We need the joint between the piston rod of an air-powered ferrule crimper and the 6 mm thick push link that works its toggle. Taking the link pin's axis as datum, the face of the 14 mm rod lies 13 mm to the rear, with an M8 thread 14 mm deep; the pin measures 5.97 mm, its head and clip end add 3.35 mm to the width of the joint, all of which must pass between cheeks 15.3 mm apart, and the link's end has a 6 mm radius and swings 17°, staying within 9° of the rod's axis. The rod pulls with 3.41 kN at 0.7 MPa and can push with 3.52 kN if the return jams, at 25 crimps a minute, indoors and lightly oiled, and we build 1,000 machines a year with one joint each.

This joint must carry 3.4 kN at 0.7 MPa and still leave room for its pin between the cheeks. I turn it from 42CrMo4 bar as sold, at 30 HRC, then mill the fork and flats and ream both eyes in line. No heat treatment follows, so the eyes stay true.

The body is 14 mm round, like the rod, with flats 10 mm apart. With its pin it takes 13.35 mm of the 15.3 mm; a full 14 mm width would need 17.35 mm. The flats also seat the pin's head and clip, and take a spanner.

The slot is 6.1 mm wide, 0.1 mm more than the link, and ends 7.5 mm behind the pin, so the link's end clears it by 1.5 mm. Each fork arm is 1.95 mm thick. The pin presses on them with 3,411 / (2 × 1.95 × 6) = 146 MPa.

The M8 stud is 11 mm long. A 6.3 mm relief ends its thread, so the shoulder pulls tight against the rod.

The model, in CadQuery:

```python
"""Clevis. The pin's axis is x; the stud is drawn tight on the rod's end, with thread locker."""

import cadquery as cq

THREAD_CHAMFER = 0.8
ROD_D = 14
ROD_THREAD = 8
LINK_GAP = 6.1
LINK_PIN_D = 6
CLEVIS_W, CLEVIS_NOSE, CLEVIS_THROAT, CLEVIS_L, CLEVIS_STUD_L = 10, 6.5, 7.5, 13, 11
RELIEF_D, RELIEF_L = 6.3, 2.5  # ends the clevis's thread

body = (
    cq.Workplane("XY", origin=(0, 0, -CLEVIS_NOSE))
    .circle(ROD_D / 2)
    .extrude(CLEVIS_NOSE + CLEVIS_L)
    .faces("<Z")
    .edges()
    .chamfer(THREAD_CHAMFER)
    .faces(">Z")
    .workplane()
    .circle(RELIEF_D / 2)
    .extrude(RELIEF_L)
    .faces(">Z")
    .workplane()
    .circle(ROD_THREAD / 2)
    .extrude(CLEVIS_STUD_L - RELIEF_L)
    .faces(">Z")
    .edges()
    .chamfer(THREAD_CHAMFER)
)

slot = cq.Workplane("XY", origin=(0, 0, CLEVIS_THROAT - ROD_D)).box(LINK_GAP, 2 * ROD_D, 2 * ROD_D)
flats = (
    cq.Workplane("XY")
    .rarray(CLEVIS_W + ROD_D, 1, 2, 1)
    .box(ROD_D, ROD_D, 2 * CLEVIS_L)
)
pin = cq.Workplane("YZ").circle(LINK_PIN_D / 2).extrude(ROD_D, both=True)

# The slot's box is centred, so its top is set at the throat.
slot = slot.translate((0, 0, CLEVIS_THROAT - slot.val().BoundingBox().zmax))

result = body.cut(slot).cut(flats).cut(pin)
```
